Six small rollers bend a flexible gear cup into an oval; this piece carries them round on the input shaft. Zero is the rear face of the shaft's front bearing, and depth runs rearward.

- Shaft: 12 mm js6, with a 20 mm flange whose front face is at 10.4 mm and has a 0.4 mm fillet at its foot. Four M2 screws on a 16 mm circle, at 45° to the long axis, reach forward to 7.4 mm.
- The bearing's inner ring needs a stop at zero; its seal must stay free.
- Rollers: 3 × 10 × 4 mm bearings, from 1.2 to 5.2 mm deep. Only their inner rings, about 5.2 mm across, may be touched.
- Roller studs: 2.5 mm shanks at radius 22.6 mm on the long axis and 22.1 mm at 27° to each side, at both ends. Nuts bear at 10.4 mm. Each roller sits 0.2 mm off its shank's axis, so that turning the stud moves it in or out to set the mesh.
- The cup's bore is about 55.2 mm on the long axis and 50.8 mm on the short.
- Allow 50 N inward on a roller and 0.26 N m of torque; 600 rpm at most.
- 50 a year.

What matters most is that opposite rollers stand equally far from the shaft. The piece is therefore milled from 6061, with outline, bore and all six seats cut in one set-up, and H7 holes for shaft and studs.

The plate is 4.5 mm thick. Its ends have a 25.7 mm radius, 1.9 mm inside the oval on the long axis. A full disc of that radius would touch the cup's short sides, at 25.4 mm, so the plate is hollowed to a 20 mm waist.

Raised seats, 0.7 mm high and chamfered to 5.2 mm at the top, touch only the rollers' inner rings. As the rollers sit 0.2 mm off centre, a seat's edge reaches about 0.2 mm past the ring, but the seal there lies 0.2 mm below the ring's face. A sleeve, 13.6 mm across and 5.9 mm long, reaches forward to stop the shaft bearing's inner ring without rubbing its seal. The bore's 0.6 mm chamfer clears the fillet at the shaft's flange, so the plate sits flat on it. The M2 threads are cut straight into the plate, where the screws find 3 mm.

The model, in build123d:

```python
"""Wave generator. z = 0 is the plate's front face, 5.9 mm behind the shaft bearing's rear face; z points to the rear."""

from math import cos, radians, sin
from build123d import *

INPUT_BEARING = (12, 24, 6)  # 6901
ROLLER = (3, 10, 4)  # 623, one on each seat of the generator
M2_5 = 2.5
M2 = 2
LEAD_IN = 0.3
CUP_BORE = 53
DEFLECTION, SIDE_DEFLECTION = 1.1, 0.6  # at the middle and at the side rollers; the mouth rises more
PLATE_T, PLATE_END_R, PLATE_CORNER_R = 4.5, 25.7, 3.5
WAIST_W, WAIST_R = 20, 36
SEAT_D, SEAT_H, SEAT_CHAMFER = 6, 0.7, 0.4
SIDE_ROLLER_ANGLE = 27
SPACER_D, SPACER_L = 13.6, 5.9
BORE_CHAMFER = 0.6  # clears the fillet at the shaft's flange
FLANGE_SCREWS, FLANGE_CIRCLE, FLANGE_ANGLE = 4, 16, 45
SHAFT_D = INPUT_BEARING[0]
STUD_PLACES = [
    (end + side, CUP_BORE / 2 + (SIDE_DEFLECTION if side else DEFLECTION) - ROLLER[1] / 2)
    for end in (0, 180)
    for side in (-SIDE_ROLLER_ANGLE, 0, SIDE_ROLLER_ANGLE)
]
UNDER_TOP = (Align.CENTER, Align.CENTER, Align.MAX)


def polar(radius, angle):
    return radius * cos(radians(angle)), radius * sin(radians(angle))


def rim_at(part, diameter, z):
    """The round edges of that diameter at that height."""
    return [e for e in part.edges().filter_by(GeomType.CIRCLE) if abs(2 * e.radius - diameter) < 1e-4 and abs(e.arc_center.Z - z) < 1e-4]


ROLLER_SEATS = [polar(radius, angle) for angle, radius in STUD_PLACES]


def generator_outline():
    """A disc with two hollow sides; its long axis is x."""
    with BuildSketch() as outline:
        Circle(PLATE_END_R)
        with GridLocations(0, WAIST_W + 2 * WAIST_R, 1, 2):
            Circle(WAIST_R, mode=Mode.SUBTRACT)
        fillet([v for v in outline.vertices() if abs(v.Y) > WAIST_W / 2 + 1], PLATE_CORNER_R)
    return outline.sketch


with BuildPart() as generator:
    extrude(generator_outline(), PLATE_T)
    # Seats for the rollers' inner rings
    with Locations(*ROLLER_SEATS):
        Cylinder(SEAT_D / 2, SEAT_H, align=UNDER_TOP)
    chamfer(rim_at(generator, SEAT_D, -SEAT_H), SEAT_CHAMFER)
    # Sleeve that bears on the input bearing's inner ring
    Cylinder(SPACER_D / 2, SPACER_L, align=UNDER_TOP)
    Hole(SHAFT_D / 2)
    chamfer(rim_at(generator, SHAFT_D, PLATE_T), BORE_CHAMFER)
    # Reamed holes for the roller studs
    with Locations(*ROLLER_SEATS):
        Hole(M2_5 / 2)
    chamfer(rim_at(generator, M2_5, -SEAT_H), LEAD_IN)
    with PolarLocations(FLANGE_CIRCLE / 2, FLANGE_SCREWS, FLANGE_ANGLE):
        Hole(M2 / 2)

result = generator.part
```
